Two of these hold a ribbon motor at its height above a platform in a microphone, so 800 are needed a year.

- Each slides over an M3 rod; the rods stand 32 mm apart.
- Distance from the platform's top to the underside of the motor's foot: 71 mm.
- The foot is 6 mm thick from front to rear. Foot and platform both have 3.4 mm holes for the rod.
- A nut above the foot clamps the stack, with about 300 N.
- The motor's top is gripped 105 mm above the foot. Length errors in these two pieces may move it no more than 0.2 mm sideways.
- The shell's 40 mm bore passes outside them.
- Magnets nearby; dry indoor use.

What matters here is equal length. A difference between the two leans the motor, and at its top the error grows by 105 / 32 = 3.3 times. Each end-to-end length is therefore held within 0.03 mm: the worst pair differs by 0.06 mm and moves the top 0.2 mm. A saw alone does not hold that, so both ends are faced on the lathe.

The piece is brass C260 tube, non-magnetic, 5 mm outside with a 0.9 mm wall. Its 3.2 mm bore slides over the rod. The outside stays within the 6 mm foot and still leaves a seat 0.8 mm wide round the 3.4 mm hole. With 300 N on 11.6 mm² of tube, the stress is 26 MPa.

The part in OpenSCAD (millimetres):

```openscad
// Spacer.

$fn = 96;

SEAM = 9;
REGISTER_H = 8;
RAIL_L = 45;
RAIL_Z = SEAM + REGISTER_H;
DECK_T = 2;
DECK_Z = RAIL_Z + RAIL_L;
SPACER_D = 5;
SPACER_WALL = 0.9;
MOTOR_Z = 187;
FOOT_Z = -52;
SPACER_L = MOTOR_Z + FOOT_Z - DECK_Z - DECK_T;

module spacer() {
    linear_extrude(SPACER_L)
        difference() {
            circle(d = SPACER_D);
            circle(r = SPACER_D / 2 - SPACER_WALL);
        }
}

spacer();
```
